Someone charging a circuit breaker by hand pulls its handle to the end of the stroke, again and again. This stop, fixed to the mechanism's steel wall, has to end the stroke both ways.

Distances are from the wall's outer face. The wall is 4 mm thick, with an 8 mm hole for the stop.
- The handle's plate lies at 24.5 to 29.5 mm. It has a curved slot 6.4 mm wide, with ends rounded to 6.05 mm diameter, and the stop reaches into it.
- A ratchet wheel turns at 12.4 to 24 mm. Its teeth reach 32.6 mm from the cam shaft's axis; the stop's own axis is 42 mm from there.

The hand may pull with 250 N at 107 mm radius. At the stop's 42 mm this becomes 250 x 107 / 42 = 637 N, from either side. One per breaker, 4,000 a year.

The load acts 27 mm out from the wall. A plain 8 mm stud would see 637 x 27 / 50 = 340 MPa at its root, about the yield point of S355. So the stop stands on a 20 mm foot and is welded to the wall; the 8 mm spigot only places it.

The ratchet wheel sets the next step. A 20 mm body would reach to 32 mm from the cam shaft and foul the teeth at 32.6 mm. The foot therefore ends at 11 mm, 1.4 mm before the wheel. From there a 14 mm neck passes the teeth with 2.4 mm to spare.

The nose is 6 mm thick, to fit the rounded ends of the slot. It starts 0.3 mm before the handle's plate, so its bending lever is only 2.8 mm: 637 x 2.8 / 21 = 85 MPa. It ends 1 mm beyond the plate.

All steps are round and turned in one piece from bar. S355 welds well, and zinc plating follows the weld.

The part in OpenSCAD (millimetres):

```openscad
// Handle stop. Takes a hand's full force at both ends of the stroke.

$fn = 96;

WALL_IN = 31;
WALL_T = 4;
WALL_OUT = WALL_IN + WALL_T;
PLY_T = 5;
HANDLE_X = -62;
HANDLE_STOP_D = 20;
HANDLE_NOSE_D = 6;

// A round piece along z from start; each step is a diameter and the z at which it ends.
module turned(start, steps, lead = 0.4) {
    last = len(steps) - 1;
    end = steps[last][1];
    rotate_extrude()
        polygon([
            [0, start],
            [steps[0][0] / 2 - lead, start],
            for (i = [0 : last]) each [
                [steps[i][0] / 2, i == 0 ? start + lead : steps[i - 1][1]],
                [steps[i][0] / 2, i == last ? end - lead : steps[i][1]]
            ],
            [steps[last][0] / 2 - lead, end],
            [0, end]
        ]);
}

seat = -HANDLE_X - PLY_T / 2 - WALL_OUT;

turned(-WALL_T, [
    [8, 0],
    [HANDLE_STOP_D, 11],
    [14, seat - 0.3],
    [HANDLE_NOSE_D, seat + PLY_T + 1]
]);
```
